Dust and splashes must not creep in behind the connector panel at the rear of a robot's base. The panel is 4 mm steel, 180 mm wide and 152 high with 8 mm corner radii, and it is screwed to a flat iron face round an opening of 144 x 116 mm. From the panel's centre, six M5 screws sit at 81 mm to each side, at heights of -64, 0 and 64 mm. Design the seal between panel and casting. It meets grease and feed dust, and is disturbed only when the panel comes off for service. The yearly need is 300.

The joint is flat and rarely opened, so a flat gasket will do, and the casting needs no groove. NBR stands the grease.

I cut it from 2 mm sheet as a frame with the panel's outline and the casting's opening, which leaves a border 18 mm wide all round. Tightening the panel squeezes it to 1.6 mm at the screws, or 20 %, enough to fill small unevenness in the casting's face.

The 5.5 mm screw holes lie in the middle of the borders, with 6 mm of rubber on each side, so the seal runs unbroken inside the screws. The six given screws leave the top and bottom edges with none between the corners, which are 162 mm apart, and there the panel alone is too weak to keep the rubber pressed. A squeeze of 20 % takes about 1 N/mm², or 18 N per mm of border; under that, half the panel, 76 mm wide and 4 mm thick, would bow by 1.9 mm, and the squeeze is only 0.4 mm. Dust and splashes could then get in at the middle of both edges. The gasket therefore has two more holes, at mid-width, 67 mm above and below the panel's centre. A screw in each halves the span to 81 mm and cuts the bow to 0.12 mm, which leaves 0.28 mm of squeeze. I ask the panel's designer for two more 5.5 mm holes at these places, and the casting's designer for two more M5 threads, 12 mm deep.

The part in FreeCAD (millimetres):

```python
"""Panel gasket."""

import FreeCAD as App
import Part
from FreeCAD import Vector

M5_CLEAR = 5.5  # clearance hole
GASKET_T = 2
BOX_W = 180
BOX_LOW = 40
BOX_HIGH = 192
BOX_WALL = 18
PANEL_SCREWS = [(sx * 81, y) for sx in (-1, 1) for y in (-64, 0, 64)] + [(0, -67), (0, 67)]  # the last two keep the top and bottom edges pressed


def disc(d, z0, z1, x=0, y=0):
    """A round boss or bore about Z, at the given location."""
    return Part.makeCylinder(d / 2, z1 - z0, Vector(x, y, z0))


def holes(d, spots, z0, z1):
    return [disc(d, z0, z1, x, y) for x, y in spots]


def rounded_plate(width, height, radius, thickness):
    """A plate centred on Z, standing on z = 0, with rounded corners."""
    plate = Part.makeBox(width, height, thickness, Vector(-width / 2, -height / 2, 0))
    corners = [e for e in plate.Edges if e.BoundBox.XLength < 0.01 and e.BoundBox.YLength < 0.01]
    return plate.makeFillet(radius, corners)


PANEL_H = BOX_HIGH - BOX_LOW
GASKET_OPENING = (BOX_W - 2 * BOX_WALL, PANEL_H - 2 * BOX_WALL)

gasket = rounded_plate(BOX_W, PANEL_H, 8, GASKET_T)
gasket = gasket.cut(rounded_plate(*GASKET_OPENING, 8, GASKET_T))
gasket = gasket.cut(holes(M5_CLEAR, PANEL_SCREWS, 0, GASKET_T))

result = gasket
Part.show(result)
```
